Inside a robot's upper arm, the harness must come apart here so that the arm can be taken off its shoulder. The datum is the arm's open face, with x measured from the shoulder joint's axis. Two M4 threads lie at x = 146, y = ±28. The part holds five M10 power couplers with 12 mm nuts, five M8 signal couplers with 10 mm nuts and four M10 air unions with 12 mm hexagon nuts, all facing the shoulder near x = 116. The cover above leaves 51 mm of height over the middle 50 mm, and 100 mm of width up to 29 mm high. The harness, 19.9 mm across, arrives along x, 17.5 mm above the face. It twists as the joint turns, and no twist may reach the plugs. Dry inside; 150 a year.

Fourteen fittings, a foot and a cable anchor in one light piece suit sintered PA12: no tool, and no joints between them.

The wall is 78 mm wide, 49 mm high and 3 mm thick, with 17 mm corners that follow the cover's dome. The fittings stand in three rows: power at 15 mm pitch nearest the foot, signal at 13 mm, and air at 15 mm on top. That leaves 3 mm between the round coupler nuts. A 3 mm foot takes the two M4 screws.

To stop the twist, a tongue 14 mm wide and 5 mm thick reaches toward the shoulder to x = 44. A 7.5 mm finger on its end lies right beside the harness, and a cable tie binds the two. The finger's hooked end keeps the tie from slipping off. Between the tie and the plugs the leads have over 55 mm to fan out.

CAD program (OpenSCAD, mm):

```openscad
// Arm bulkhead. The arm's open face is z = 0 and the cover lies toward -z, so heights above the face are negative. x starts at the axis of J2, the shoulder joint.

$fn = 96;
eps = 0.01;

CLEAR_M4 = 4.5;  // ISO 273 medium

MOTOR_PLATE = 6;
BUNDLE_LOWER = 19.9;  // the harness before and after the upper arm's bulkhead
BUNDLE_UPPER = 13.7;
GRIP_J2 = [BUNDLE_LOWER, 7.5];  // diameters of harness and finger
FINGER_LONG = 5.2;
FINGER_HOOK = 1.5;
TIE_BAND = 1.3;
TIE_HEAD = [10.6, 5.6, 8];
TIE_HIGH_UPPER = (BUNDLE_UPPER + TIE_BAND + TIE_HEAD[2]) / 2;

// where the harness parts: width, height, wall
BULKHEAD_X = 116;
BULKHEAD = [78, 49, 3];
BULKHEAD_ROUND = 17;
BULKHEAD_POSTS = [[146, -28], [146, 28]];
// hole of the port, places across, height
BULKHEAD_PORTS = [
    [10, [30, 15, 0, -15, -30], -12],      // Power coupler
    [8, [26, 13, 0, -13, -26], -27],       // Signal coupler
    [10, [22.5, 7.5, -7.5, -22.5], -41],   // Air union
];
BULKHEAD_TONGUE = [44, 14, 5];  // it reaches toward J2 with a finger for the harness: x of its end, width, thickness
ARM_LOOM = -MOTOR_PLATE - TIE_HIGH_UPPER;

wide = BULKHEAD[0];
high = BULKHEAD[1];
wall = BULKHEAD[2];

// It stands on z = 0 beside a harness that runs along z. Its hooked end keeps the tie on.
module tie_finger(grip) {
    bundle = grip[0];
    d = grip[1];
    translate([(bundle + d) / 2, 0, 0]) {
        cylinder(d = d, h = FINGER_LONG);
        translate([0, 0, FINGER_LONG])
            linear_extrude(FINGER_HOOK)
                hull()
                    for (x = [0, FINGER_HOOK])
                        translate([x, 0]) circle(d = d);
    }
}

module port_holes(ports) {
    for (port = ports, x = port[1])
        translate([x, port[2]]) circle(r = port[0] / 2 + 0.15);
}

module bulkhead_face() {
    difference() {
        hull() {
            translate([-wide / 2, BULKHEAD_ROUND - high])
                square([wide, high - BULKHEAD_ROUND]);
            for (side = [-1, 1])
                translate([side * (wide / 2 - BULKHEAD_ROUND), BULKHEAD_ROUND - high])
                    circle(r = BULKHEAD_ROUND);
        }
        port_holes(BULKHEAD_PORTS);
    }
}

module foot() {
    difference() {
        translate([BULKHEAD_X, -wide / 2, -wall])
            cube([BULKHEAD_POSTS[0][0] + 6 - BULKHEAD_X, wide, wall]);
        for (post = BULKHEAD_POSTS)
            translate([post[0], post[1], -wall - eps])
                cylinder(d = CLEAR_M4, h = wall + 2 * eps);
    }
}

module tongue() {
    end = BULKHEAD_TONGUE[0];
    tongue_wide = BULKHEAD_TONGUE[1];
    thick = BULKHEAD_TONGUE[2];
    translate([end, -tongue_wide / 2, -thick])
        cube([BULKHEAD_X - end + eps, tongue_wide, thick]);
    translate([end, 0, ARM_LOOM])
        rotate([0, -90, 0])
            tie_finger(GRIP_J2);
}

union() {
    translate([BULKHEAD_X, 0, 0])
        rotate([90, 0, 90])
            linear_extrude(wall)
                bulkhead_face();
    foot();
    tongue();
}
```
